A robot's vertical ball screw hangs from this part, on top of the head's back plate. x runs from the plate's middle, y from its rear face (forward negative); z = 0 is its upper edge, 112.8 × 12 mm.

- In that edge: M4 threads at x ±36 and 4 mm dowels, standing up 4 mm, at x ±22, all at y −6.
- Screw axis at (13, −27.5), in two 8 × 22 × 7 mm angular contact bearings with a shim below them, drawn 0.3 mm thick and chosen from 0.1 to 0.6 mm at assembly. Thrust is 325 N either way.
- A sliding motor plate lies on top and clamps the outer rings. Its slots are at x −11 and 36, y −36 and −18, and at (0, −8), for M4.
- A buffer with a 6 mm M4 stud hangs below at (−19, −33.5).
- The head's cover screws on at each side with M4, at y −6, z 9.5; the inner face of its front is at y −56.5.
- 400 a year.

The bearings' seat must be true to the dowels, so the block is milled from 6061. Its outline is a bar as wide as the plate, with a nose that reaches forward to y −44 round the screw.

The bore is 22 mm, 14.3 mm deep: two bearings and the 0.3 mm shim, flush with the top as drawn. Bearing widths and the bore's depth vary, so each block's shim is chosen to stand the upper outer ring just proud of the top; the motor plate then clamps the outer rings against upward thrust. Downward thrust rests on a lip. At 16 mm thickness the lip is 1.7 mm; 325 N shears it over π × 22 × 1.7 = 117 mm², under 3 MPa. The hole in the lip is 18 mm, so the 12 mm screw goes up through it from below; its nut, 40 mm across the flange, stays underneath.

The screw stands 27.5 mm in front of the plate's rear edge, and upward thrust tips the block about that edge. The two M4 screws stand only 6 mm from it and take 325 × 27.5/6/2 = 745 N each on average, well within their preload.

Blind M4 threads take the motor plate, buffer and cover.

CAD program (build123d, mm):

```python
"""Bearing block. Holds the ball screw's thrust bearings; z = 0 lies on the back plate's upper edge."""

from build123d import *

PITCH = {3: 0.5, 4: 0.7, 5: 0.8, 6: 1, 8: 1.25}
CLEAR = {3: 3.4, 4: 4.5, 5: 5.5, 6: 6.6, 8: 9}
SEAT_D = {3: 6, 4: 7.5, 5: 9, 6: 11}
H7 = 0.01
SLIP = 0.03
SIDE_SCREWS = (17, 152, 287)
TOP_SCREW = (0, -8)
PLATE_W = 112.8
PLATE_T = 12
PLATE_TOP = 277.5
SCREW_AT = (13, -27.5)
TOP_BLOCK_T, TOP_BLOCK_X, TOP_BLOCK_Y, TOP_BLOCK_SCREWS, TOP_BLOCK_PINS = 16, (-28, 43), -44, (-36, 36), (-22, 22)
TOP_BEARING = (8, 22, 7)
SHIM_T = 0.3
HOLD_DOWNS = [(x, y) for x in (-11, 36) for y in (-36, -18)]
Z_BUFFER_AT = (-19, -33.5)
WAY = {"+X": Vector(1, 0, 0), "-X": Vector(-1, 0, 0), "+Y": Vector(0, 1, 0), "-Y": Vector(0, -1, 0), "+Z": Vector(0, 0, 1), "-Z": Vector(0, 0, -1)}


def both(size, middle=0):
    return middle - size / 2, middle + size / 2


def patch(u, v, r=0, mode=Mode.ADD):
    """A rectangle between limits, in a sketch."""
    with Locations((sum(u) / 2, sum(v) / 2)):
        RectangleRounded(abs(u[1] - u[0]), abs(v[1] - v[0]), r, mode=mode) if r else Rectangle(abs(u[1] - u[0]), abs(v[1] - v[0]), mode=mode)


def turned(*points):
    """The solid that an outline of (diameter, z) makes about Z."""
    with BuildPart() as solid:
        with BuildSketch(Plane.XZ):
            Polygon(*[(d / 2, z) for d, z in points], align=None)
        revolve(axis=Axis.Z)
    return solid.part


def seats(way, spots):
    """Places whose -z points the way that a drill or screw goes in."""
    return [Location(Plane(spot, z_dir=-(WAY[way] if isinstance(way, str) else way))) for spot in spots]


def bored(way, spots, *steps, point=False, lead=0):
    """Holes of steps (diameter, depth) from their mouths, with a lead-in chamfer or a drill's point."""
    outline, top = [(0, 0), (steps[0][0] + 2 * lead, 0)] if lead else [(0, 0)], lead
    for d, depth in steps:
        outline, top = outline + [(d, -top), (d, -depth)], depth
    tool = turned(*outline, (0, -top - (0.3 * steps[-1][0] if point else 0)))
    with Locations(*seats(way, spots)):
        add(tool, mode=Mode.SUBTRACT)


def clearance(m, length, way, spots, seat=0):
    bored(way, spots, *([(SEAT_D[m], seat)] if seat else []), (CLEAR[m], length))


def tapped(m, depth, way, spots, blind=True):
    bored(way, spots, (m, depth), *([(round((m - PITCH[m]) * 10 + 0.01) / 10, depth + 2 * PITCH[m])] if blind else []), point=blind)


def reamed(d, depth, way, spots, blind=True, pilot=1):
    """pilot: how far the drill goes past the reamer in a blind hole."""
    bored(way, spots, (d, depth), *([(round(d - 0.2, 1), depth + pilot)] if blind else []), point=blind, lead=0.3)


def at_z(z, spots):
    return [(x, y, z) for x, y in spots]


middle = -PLATE_T / 2
with BuildPart() as block:
    with BuildSketch() as outline:
        patch(both(PLATE_W), (-PLATE_T, 0))
        patch(TOP_BLOCK_X, (TOP_BLOCK_Y, 0))
        fillet([v for v in outline.vertices() if abs(v.X) < PLATE_W / 2 - 1 and v.Y < -1], 6.5)
    extrude(amount=TOP_BLOCK_T)
    bored("-Z", at_z(TOP_BLOCK_T, [SCREW_AT]), (TOP_BEARING[1] + H7, 2 * TOP_BEARING[2] + SHIM_T), (18, TOP_BLOCK_T), lead=0.4)
    clearance(4, TOP_BLOCK_T, "-Z", [(x, middle, TOP_BLOCK_T) for x in TOP_BLOCK_SCREWS], seat=4.5)
    tapped(4, 9, "-Z", at_z(TOP_BLOCK_T, HOLD_DOWNS + [TOP_SCREW]))
    reamed(4 + SLIP, 6, "+Z", [(x, middle, 0) for x in TOP_BLOCK_PINS])
    tapped(4, 7, "+Z", at_z(0, [Z_BUFFER_AT]))
    for side, way in ((-1, "+X"), (1, "-X")):
        tapped(4, 8, way, [(side * PLATE_W / 2, middle, SIDE_SCREWS[2] - PLATE_TOP)])

result = block.part
```
